An air muscle that straightens the knee ends in a bracket lying loose on the shin. Design the flexible link from that bracket to the calf wrap; 10 a year.

Datum is the bracket's screw centre with the wearer standing. Four M4 screws sit at ±21 across and ±11 up and down, in spacers of 7 mm diameter and 2.5 mm length. The plate behind the link is 56 mm wide and 5 mm thick, and reaches 24 mm up and 40 mm down.

The calf wrap, 3 mm thick and 114 mm high, lies behind the bracket with its lower edge 35 mm below the datum. The link is fixed to its inside.

The bracket must rise 62 mm before the link goes taut, and sink 34 mm freely. The taut link holds 230 N in use and 1,000 N at most.

Slack that hung loose would catch, so the link is one strip that runs down behind the bracket, folds under and turns up inside the calf wrap. As the bracket rises, the fold unrolls.

The cloth runs 23 mm below the plate before it turns, and the fold's lowest point is 30 mm below the plate. Free cloth is then 23 mm, about 16 mm round the fold and 28 mm up to the wrap's edge, 67 mm in all. With the bracket 62 mm up, the plate's end is 57 mm above that edge, and the turn round the wrap takes the rest. With the bracket 34 mm down, about 6 mm of that straight run remains.

The fold's 7.5 mm inside gap takes the 5 mm plate and the 3 mm wrap, because the screws squeeze the clamped cloth by 0.5 mm. The rear leg is 125 mm long, which leaves about 97 mm inside the wrap for the seam.

It is doubled webbing, 62 mm wide and 3 mm thick, so it overlaps the plate on both sides. It is laser-cut flat with four 7 mm spacer holes, then folded.

The model, in CadQuery:

```python
"""Knee tendon. Its head is clamped between bracket and plate; it hangs in a fold, which unrolls as the bracket rises, and is sewn inside the calf wrap.

Its top end is at x = 0; x runs down the shin and z away from it, and the brief's datum, the screw centre, is at x = 34."""

import cadquery as cq

PADDED = 3  # doubled webbing, or webbing on neoprene
ANCHOR_PITCH = (42, 22)
BACKING_T = 5
BACKING_ENDS = (-24, 40)  # from the middle of its screws: long, so that the bracket's tipping presses gently
SPACER_D, SQUEEZED = 7, 2.5  # a spacer lies in each of the cloth's holes, and lets the screws squeeze the cloth this thin
BEHIND_PLATE = SQUEEZED + BACKING_T
HEAD_W, HEAD_START = 62, -34  # the cloth between the loose bracket and its plate; it reaches 23 past the upper screws
KNEE_FOLD = 23  # the knee tendon runs so far under its plate before it turns up into the calf wrap
TAIL_L = 125

fold_x = BACKING_ENDS[1] - HEAD_START + KNEE_FOLD
fold_r = BEHIND_PLATE / 2

tendon = (
    cq.Workplane("XZ")
    .moveTo(0, 0)
    .lineTo(fold_x, 0)
    .threePointArc((fold_x + fold_r, -fold_r), (fold_x, -BEHIND_PLATE))
    .lineTo(fold_x - TAIL_L, -BEHIND_PLATE)
    .lineTo(fold_x - TAIL_L, -BEHIND_PLATE - PADDED)
    .lineTo(fold_x, -BEHIND_PLATE - PADDED)
    .threePointArc((fold_x + fold_r + PADDED, -fold_r), (fold_x, PADDED))
    .lineTo(0, PADDED)
    .close()
    .extrude(HEAD_W / 2, both=True)
)

# the spacers' holes go through the head only
tendon = (
    tendon.copyWorkplane(cq.Workplane("XY", origin=(-HEAD_START, 0, PADDED)))
    .rarray(ANCHOR_PITCH[1], ANCHOR_PITCH[0], 2, 2)
    .hole(SPACER_D, PADDED + 0.1)
)

result = tendon
```
